- Drives the tool-rotation axis of a robot wrist from a gear in the elbow, inside a rotating tube of 18 mm bore.
- Measured from the elbow axis: a spur gear of 8 mm bore at 96–106 mm, and a mitre gear of 8 mm bore with a 0.5 mm shim from 711 to 720.5 mm. Both have 2 mm keyways.
- Seal for a 10 mm shaft at 112–117 mm.
- Bearings: 6800 (10 mm bore) at 117–122, 6700 (10 mm bore) at 411–415, 698 (8 mm bore) at 705–711. Only the last locates the shaft lengthwise.
- Torque 2.0 N m at the peak; 4000 rpm.
- The mitre gear must come off for service; the spur gear may stay.
- 300 a year.

A 10 mm bar held only at its end bearings, 588 mm apart, would whirl at about 3500 rpm, below running speed. With the middle bearing the limit is about 14,000, so 10 mm is enough and leaves 4 mm all round in the tube.

I use bright C45 bar, turned at the ends and ground straight from end to end. The long middle is 9.98 mm, so the two 10 mm bearings slide along it to their places. Both ends step down to 8 mm.

The rear seat is 8.015 mm, for a pressed gear. At the front, 8.005 mm takes the 698 against a shoulder, and 7.98 mm lets the mitre gear slide on. An M3 thread in that end holds it. There the key seat leaves the least metal, and 2.0 N m gives about 35 MPa.

The seal's land is induction hardened to 55 HRC against the fast lip, and then plunge ground: the fine spiral left by grinding along the bar would pump oil past the lip.

The part in build123d (millimetres):

```python
"""Drive shaft."""

from typing import NamedTuple
from build123d import *

class Bore(NamedTuple):
    """A stepped seat on the z axis of `at`: (diameter, z of its floor) from the mouth inward, with a lead-in."""
    at: Location
    mouth: float
    steps: list


class Holes(NamedTuple):
    """Holes along the z axis of `at`, from `mouth` to `end`.
    kind: clear, blind (with the drill's point), countersunk, reamed (over a deeper drilling), dowel (reamed to its end), tapped (blind) or threaded (through)."""
    at: Location
    points: list
    d: float
    mouth: float
    end: float
    kind: str = "clear"
    head: tuple = None  # counterbore or spot face: diameter, z of its floor


class Mitre(NamedTuple):
    module: float
    teeth: int
    face: float
    front: float  # from the apex
    back: float


PITCH = {3: 0.5, 4: 0.7, 5: 0.8, 6: 1.0, 8: 1.25, 10: 1.5, 12: 1.75, 16: 2.0}
TAP_DRILL = {3: 2.5, 4: 3.3, 5: 4.2, 6: 5.0, 8: 6.8, 10: 8.5, 12: 10.2, 16: 14.0}
BEARINGS = {"698": (8, 19, 6, 11.5), "6700": (10, 15, 4, 11.7), "6800": (10, 19, 5, 12.9), "63800": (10, 19, 7, 12.9), "6900": (10, 22, 6, 13.8), "6805": (25, 37, 7, 28.8),
            "6205": (25, 52, 15, 33.6), "6806": (30, 42, 7, 33.8), "6807": (35, 47, 7, 38.8), "6813": (65, 85, 10, 71.5)}  # bore, outside, width, top of the inner ring
lead_in = 0.5
drill_point = 0.3
bearing_fit = 0.005
stock = 3
shim_thick = 0.5
end_gap = 0.3
KEYS = {2: (1.2, 1.0), 5: (3.0, 2.3), 6: (3.5, 2.8)}  # DIN 6885 A: depth in the shaft and in the hub
key_size, key_length = 2, 8  # in the wrist; the thin hollow shafts take the same small key
forearm_length = 730
HERE = Location()
AHEAD = Rot(0, 90, 0)
gear_width = 10
gear_stations = {"twist": 96, "bend": 112, "roll": 134}
TWIST_MITRE = Mitre(1.25, 20, 5, 9.5, 18.5)
twist_shoulder = TWIST_MITRE.back + shim_thick  # a shim behind each mitre gear sets its mesh
journal = 10
stub = 8
slip = 0.02
wheel_seat = stub + 0.015
gear_seat = stub - slip
stub_seat = stub + bearing_fit
drive_shaft_d = journal - slip
drive_shaft_from, drive_shaft_to = gear_stations["twist"], forearm_length - TWIST_MITRE.front - end_gap


def plane_of(at, z=0.0):
    return Plane(at * Pos(0, 0, z))


def outline(points, plane=Plane.XY):
    """A polygon; a third number rounds that corner."""
    with BuildSketch(plane) as sketch:
        Polygon(*[p[:2] for p in points], align=None)
        for x, y, *radius in points:
            if radius:
                fillet(sketch.vertices().sort_by_distance((x, y, 0))[0], radius[0])
    return sketch.sketch


def turn(profile, at=HERE, mode=Mode.ADD):
    """Revolves (radius, z) points about the z axis of `at`."""
    frame = Plane(at)
    section = outline(profile, Plane(frame.origin, x_dir=frame.x_dir, z_dir=-frame.y_dir))
    revolve(section, Axis(frame.origin, frame.z_dir), mode=mode)


def rods(points, d, start, end, at=HERE, mode=Mode.ADD):
    with Locations(plane_of(at, (start + end) / 2)):
        with Locations(*points):
            Cylinder(d / 2, abs(end - start), mode=mode)


def inward(feature):
    end = feature.steps[0][1] if isinstance(feature, Bore) else feature.end
    return 1 if end > feature.mouth else -1


def drill_end(holes):
    """Where the drill's full diameter ends: past a blind thread or a reamed length."""
    extra = 3 * PITCH[holes.d] if holes.kind == "tapped" else 1 if holes.kind == "reamed" else 0
    return holes.end + inward(holes) * extra


def drill(*patterns):
    for holes in patterns:
        rods(holes.points, holes.d, holes.mouth, holes.end, holes.at, Mode.SUBTRACT)
        if holes.kind in ("tapped", "reamed"):
            pilot = TAP_DRILL[holes.d] if holes.kind == "tapped" else holes.d - 0.2
            rods(holes.points, pilot, holes.end, drill_end(holes), holes.at, Mode.SUBTRACT)
        if holes.head:
            rods(holes.points, holes.head[0], holes.mouth - inward(holes) * stock, holes.head[1], holes.at, Mode.SUBTRACT)
        if holes.kind == "blind":
            for point in holes.points:
                turn([(0, holes.end), (holes.d / 2, holes.end), (0, holes.end + inward(holes) * drill_point * holes.d)], holes.at * Pos(*point), Mode.SUBTRACT)
        if holes.kind == "countersunk":
            wide, seat = holes.head
            for point in holes.points:
                turn([(0, seat), (wide / 2, seat), (0, seat + inward(holes) * wide / 2)], holes.at * Pos(*point), Mode.SUBTRACT)


def key_frame(shaft, station):
    """On the floor of a key seat at +x of a shaft: x along the shaft, z outward."""
    return Pos(shaft / 2 - KEYS[key_size][0], 0, station) * AHEAD


def key_seat(shaft, station):
    with BuildSketch(Plane(key_frame(shaft, station))) as sketch:
        SlotOverall(key_length, key_size)
    extrude(sketch.sketch, amount=key_size, mode=Mode.SUBTRACT)


shaft_front_bearing = forearm_length - twist_shoulder - BEARINGS["698"][2]
mitre_key = TWIST_MITRE.back - key_length / 2 - 0.1  # from the apex
shaft_keys = (drive_shaft_from + 5, forearm_length - mitre_key)


def shaft_end(end, way, *steps):
    """Seats (diameter, z of the shoulder) from a chamfered end inward."""
    points, z = [(steps[0][0] / 2 - lead_in, end)], end + way * lead_in
    for d, shoulder in steps:
        points += [(d / 2, z), (d / 2, shoulder)]
        z = shoulder
    return points


SHAFT_REAR = shaft_end(drive_shaft_from, 1, (wheel_seat, drive_shaft_from + gear_width))
SHAFT_FRONT = shaft_end(drive_shaft_to, -1, (gear_seat, forearm_length - twist_shoulder), (stub_seat, shaft_front_bearing))
SHAFT_MIDDLE = shaft_end(SHAFT_REAR[-1][1], 1, (drive_shaft_d, shaft_front_bearing))
SHAFT_THREAD = Holes(HERE, [(0, 0)], 3, drive_shaft_to, drive_shaft_to - 8, "tapped")

with BuildPart() as part:
    turn([(0, drive_shaft_from), *SHAFT_REAR, *SHAFT_MIDDLE, *SHAFT_FRONT[::-1], (0, drive_shaft_to)])
    drill(SHAFT_THREAD)
    for station in shaft_keys:
        key_seat(stub, station)

result = part.part
```
